Each end of a motor's stator stack needs an insulating cover that carries the coils round the ends of the teeth. The motor drives a vacuum pump.

- Stack: 67 mm bore and twelve teeth, 8.5 mm wide. The slots reach from 36 to 50 mm from the axis, with 2.5 mm mouths that a winding needle must still pass.
- Each tooth gets 52 turns of 1 mm enamelled wire, at 183 V. The wire must not bend sharply, touch iron or slide off towards bore or frame.
- Paper slot liners, 0.25 mm thick, stand 1.5 mm out of the stack. They must not work their way out lengthwise.
- A can of 66.9 mm outside diameter passes through the middle.
- At one end it must pass into a 106 mm frame bore.
- Epoxy is later poured round it. The motor's inside runs at about 100 °C.
- Two to a motor: 2,000 a year.

Twelve wire supports, a lip and a rim in one insulating piece call for moulding. PBT with 30% glass is stiff under the pull of the wire.

A 1.5 mm base repeats the stack's slots and mouths, so the liners run through it. On each tooth stands a half-round saddle of 4.5 mm radius, which turns the wire gently. It overhangs the tooth by 0.25 mm each side, which keeps the liner in.

An inner lip, reaching 12 mm from the stack, and an outer rim, reaching 14 mm, stop the turns from sliding inward or outward. The coil fills its half of the slot, and so stands about 11 mm from the stack beside the lip and 14 mm towards the rim. Were both only 10 mm high, the upper turns would stand 1 mm above the lip and 4 mm above the rim. The lip is slit at every mouth for the needle. Its bore of 67.2 mm clears the can, and the 105 mm rim leaves 0.5 mm all round in the frame.

The saddles are cored from below to side walls of about 1.4 to 2 mm, since solid ones would sink. The edge gate is trimmed to 0.3 mm to pass the frame.

The part in build123d (millimetres):

```python
"""Coil former."""

from functools import cache
from math import cos, radians, tan
from build123d import *

STATOR_BORE = 67
STACK_L = 50
SLOTS = 12
TOOTH_W = 8.5
TOOTH_ANGLE = 180 / SLOTS  # of the first tooth; the first slot lies on the X axis
SLOT_R, SLOT_MOUTH, SLOT_CORNER_R, SLOT_LINER_T = (36, 50), 2.5, (0.5, 1.25), 0.25  # pairs: under the tooth tips, and at the floor
FORMER_T, FORMER_LIP, FORMER_RIM = 1.5, (67.2, 69.6), (102, 105)  # lip and rim: bore, outside
FORMER_LIP_H, FORMER_RIM_H = 12, 14  # from the stack; the coil stands 11 high beside the lip, and 14 towards the rim
PX = (1, 0, 0)
CUT = Mode.SUBTRACT


def turn(*profile, mode=Mode.ADD):
    """Revolves a closed profile of (diameter, z) about Z."""
    with BuildSketch(Plane.XZ) as section:
        Polygon(*[(d / 2, z) for d, z in profile], align=None)
    revolve(section.sketch, Axis.Z, mode=mode)


@cache
def slot_outline(lining=0):
    """A slot between teeth of even width, less a lining all round."""
    lean = radians(TOOTH_ANGLE)
    inner, outer = ((r, r * tan(lean) - (TOOTH_W / 2 + lining) / cos(lean)) for r in (SLOT_R[0] + lining, SLOT_R[1] - lining))
    with BuildSketch(mode=Mode.PRIVATE) as slot:
        Polygon((inner[0], -inner[1]), (outer[0], -outer[1]), outer, inner, align=None)
        for k in (0, -1):
            fillet(slot.vertices().group_by(Axis.X)[k], SLOT_CORNER_R[k] - lining)
    return slot.sketch


@cache
def stator_opening():
    """The bore, the slots and their mouths."""
    slot = slot_outline()
    with BuildSketch(mode=Mode.PRIVATE) as opening:
        Circle(STATOR_BORE / 2)
        with PolarLocations(0, SLOTS):
            add(slot)
        with PolarLocations(SLOT_R[0], SLOTS):
            Rectangle(8, SLOT_MOUTH)
    return opening.sketch


@cache
def former_outline():
    """On each tooth a saddle turns the wire, between a lip and the rim; its edges keep the slot liners in."""
    draft, (bore, outside) = 2 * FORMER_RIM_H * tan(radians(1)), FORMER_RIM
    with BuildPart(mode=Mode.PRIVATE) as hump:
        with BuildSketch(Plane.XY.offset(FORMER_T)), Locations((sum(FORMER_LIP) / 4, 0)):
            Rectangle((sum(FORMER_RIM) - sum(FORMER_LIP)) / 4, TOOTH_W / 2 + SLOT_LINER_T, align=Align.MIN)
        revolve(axis=Axis((0, 0, FORMER_T), PX), revolution_arc=180)
    with BuildPart(mode=Mode.PRIVATE) as body:
        turn((FORMER_LIP[0], 0), (outside, 0), (outside, FORMER_T), (outside - draft, FORMER_RIM_H), (bore + draft, FORMER_RIM_H),
             (bore, FORMER_T), (FORMER_LIP[0], FORMER_T))
        extrude(stator_opening(), FORMER_T, mode=CUT)
        with BuildSketch(Plane.XY.offset(FORMER_T)):
            Circle(FORMER_LIP[1] / 2)
            Circle(FORMER_LIP[0] / 2, mode=CUT)
            with PolarLocations(SLOT_R[0], SLOTS):
                Rectangle(8, SLOT_MOUTH, mode=CUT)
        extrude(amount=FORMER_LIP_H - FORMER_T, taper=1)
        with PolarLocations(0, SLOTS, TOOTH_ANGLE):
            add(hump.part)
    return body.part


def make_coil_former():
    """Covers an end of the stack, which lies at z = 0; its saddles are cored from below. The result is the lower end's, turned over."""
    with BuildPart() as part:
        add(former_outline())
        with BuildSketch(), PolarLocations(sum(SLOT_R) / 2, SLOTS, TOOTH_ANGLE):
            RectangleRounded(SLOT_R[1] - SLOT_R[0], TOOTH_W - 2 * FORMER_T, FORMER_T)
        extrude(amount=4, taper=12, mode=CUT)
    return part.part


FORMER_PLACES = [Rot(180, 0, 0), Pos(0, 0, STACK_L)]

result = [former for former in FORMER_PLACES * make_coil_former()][0]
```
